This part closes the front and sides of the sensor head on a driverless truck's tower. The back is closed by others. Indoors, people look up at it.

Datum: the tower's axis at the underside of the head's base plate. The base plate is 6 mm thick and reaches 192 mm to each side, 187 mm forwards and 106 mm back, with 32 mm front corners. A lid covers the head. Its top is at 114 mm, falling 9° from 35 mm ahead of the axis to the back, and it drops in between the side walls.

To be carried: a status lamp with an M22 neck on each side, 51 mm ahead of the axis and 55 mm up. On the front, a speaker with a 66 mm mouth, 85 mm right and 61 mm up, with M4 screws at ±32 mm both ways. Also a camera bracket with two M5 screws at ±22 mm, 31 mm up, and a 14 mm cable hole between them.

Weights are under 400 g each. 200 a year.

Three walls in one strip save two corner seams that would show. The band is 3 mm S235 sheet, laser cut flat with all its holes and then folded into a U. It goes round the base plate, to which it is welded.

The outside corners have 35 mm radii, which makes 32 mm inside and matches the plate. The walls stand 114 mm high in front. Towards the back their upper edge falls with the lid, and their lower edge curves down a little. They run on past the base plate, so the head's back lies sheltered between them.

The lamps sit in 22.3 mm holes. The speaker has a grille in place of an open hole: one round hole and two rings of curved slots, 7 mm wide. Webs of 6 to 7 mm between the rings keep it stiff, and the outer ring ends at 65 mm, just inside the speaker's mouth.

Unfolded, the strip is about 1 m long and 130 mm wide, so it can run flat through a brush deburring machine, which rounds its rims and holes before it is folded.

The model, in OpenSCAD:

```openscad
// Head band, drawn where it sits on the truck: y runs backwards and z up from the floor. The brief's datum is at (0, 450, 2567).

$fn = 96;
eps = 1;

HALF = 410;
HEAD_Z = 2567;
HEAD_TOP = 2681;
HEAD_HALF = 195;
HEAD_Y = 260;
HEAD_BREAK = 415;
HEAD_FALL = 9;
HEAD_END = 560;
HEAD_SHEET = 3;
HEAD_CORNER = 35;
LAMP = [399, 2622];
SPEAKER = [85, 2628];
SPEAKER_SCREWS = [for (x = [-32, 32], z = [-32, 32]) [x, z]];
EYE = [222, 2590];
EYE_SCREWS = [-22, 22];
CLEAR_4 = 4.5;
CLEAR_5 = 5.5;
PANEL_HOLE = 22.3;
SMALL_WAY = 14;

function polar(r, a) = r * [cos(a), sin(a)];

function unit(v) = v / norm(v);

function arc(centre, r, from, to, steps = 24) =
    [for (k = [0:steps]) centre + polar(r, from + (to - from) * k / steps)];

// The arc of radius r that rounds the corner at p.
function corner(before, p, after, r) =
    let (
        a = unit(before - p),
        b = unit(after - p),
        half = acos(a * b) / 2,
        centre = p + unit(a + b) * r / sin(half),
        start = p + a * r / tan(half) - centre,
        from = atan2(start[1], start[0]),
        turn = sign(cross(-a, b)) * (180 - 2 * half)
    )
    arc(centre, r, from, from + turn);

// Lines through [x, y] or [x, y, radius], with each such corner rounded.
function path(points) =
    let (n = len(points), spots = [for (p = points) [p[0], p[1]]])
    [for (k = [0:n - 1])
        each len(points[k]) < 3
            ? [spots[k]]
            : corner(spots[(k + n - 1) % n], spots[k], spots[(k + 1) % n], points[k][2])];

function head_z(y) = HEAD_TOP - max(y - HEAD_BREAK, 0) * tan(HEAD_FALL);

module head_line(end, inset = 0) {
    x = HEAD_HALF - inset;
    y = HEAD_Y + inset;
    r = HEAD_CORNER - inset;
    polygon(path([[-x, end], [-x, y, r], [x, y, r], [x, end]]));
}

// A slot of the given width along an arc, a - half to a + half.
module slot_arc(r, a, half, width) {
    w = width / 2;
    polygon(concat(
        arc([0, 0], r + w, a - half, a + half),
        arc(polar(r, a + half), w, a + half + 7.5, a + half + 172.5, 22),
        arc([0, 0], r - w, a + half, a - half),
        arc(polar(r, a - half), w, a - half + 187.5, a - half + 352.5, 22)
    ));
}

// Cuts an (x, z) drawing through the front of the band.
module cut_front() {
    translate([0, HEAD_Y + 10, 0])
        rotate([90, 0, 0])
            linear_extrude(20)
                children();
}

tip = HEAD_END + 25;
wing = [
    [0, HEAD_Z],
    [HEAD_BREAK + 15, HEAD_Z, 200],
    [tip, HEAD_Z - 17, 25],
    [tip, head_z(tip), 25],
    [HEAD_BREAK, HEAD_TOP, 100],
    [0, HEAD_TOP]
];

difference() {
    intersection() {
        translate([0, 0, HEAD_Z - 30])
            linear_extrude(160)
                difference() {
                    head_line(tip + 10);
                    head_line(tip + 10 + eps, HEAD_SHEET);
                }
        rotate([90, 0, 90])
            linear_extrude(2 * HALF, center = true)
                polygon(path(wing));
    }

    translate([0, LAMP[0], LAMP[1]])
        rotate([0, 90, 0])
            cylinder(d = PANEL_HOLE, h = 1000, center = true);

    cut_front() {
        for (p = SPEAKER_SCREWS)
            translate(SPEAKER + p) circle(d = CLEAR_4);
        for (x = EYE_SCREWS)
            translate([x, EYE[1] + 8]) circle(d = CLEAR_5);
        translate([0, EYE[1] + 8]) circle(d = SMALL_WAY);

        // the speaker's grille
        translate(SPEAKER) {
            circle(5.5);
            for (r = [16, 29], a = [45, 135, 225, 315])
                slot_arc(r, a, 45 - 400 / r, 7);
        }
    }
}
```
